A lift platform runs on two vertical rails, each screwed to the face of a slotted column. If the control fails, something solid must end its travel at the top and bottom of each rail.

Measured from the column's face:
1. The rail is 15 mm wide and 15 mm high, centred on a 6 mm slot for M5 nuts. The part stands just past the rail's end, in line with it.
2. The sliding block is 34 mm wide and reaches out to 28 mm. It lands on a rubber buffer, 10 mm across and 3 mm thick, glued to this part.
3. A bearing housing leaves 32 mm of room, screw heads included.

The worst blow, with the motor still pushing, is 1,000 N on one part. Humid air. Forty a year.

The buffer must meet the block above the rail, so between 15 and 28 mm from the column. A bar 25.4 mm high gives it a full seat there, and with 5 mm screw heads it reaches 30.4 mm, inside the 32 allowed. Stock flat bar of 25.4 x 15.875 mm is also about as wide as the rail, so the part is just sawn to 36 mm and drilled.

Two M5 screws, 18 mm apart, go into the column's slot. At about 5 kN each they hold some 1,500 N by friction, against the 1,000 N blow. The blow lands about 20 mm out and tries to tip the part. The screw nearer the buffer sits 27 mm from the far end, so it takes 1,000 x 20 / 27 = 740 N at most.

6061 is ample for this, tumbled and anodised.

The model, in CadQuery:

```python
"""Rail stop."""

import cadquery as cq

CLEAR = {2: 2.4, 2.5: 2.9, 3: 3.4, 4: 4.5, 5: 5.5, 6: 6.6, 8: 9}
RAIL_STOP = (25.4, 15.875, 36)
RAIL_STOP_SCREW = 9

result = (
    cq.Workplane("YZ")
    .rect(RAIL_STOP[1], RAIL_STOP[2])
    .extrude(RAIL_STOP[0])
    .pushPoints([(0, -RAIL_STOP_SCREW), (0, RAIL_STOP_SCREW)])
    .circle(CLEAR[5] / 2)
    .cutThruAll()
)
```
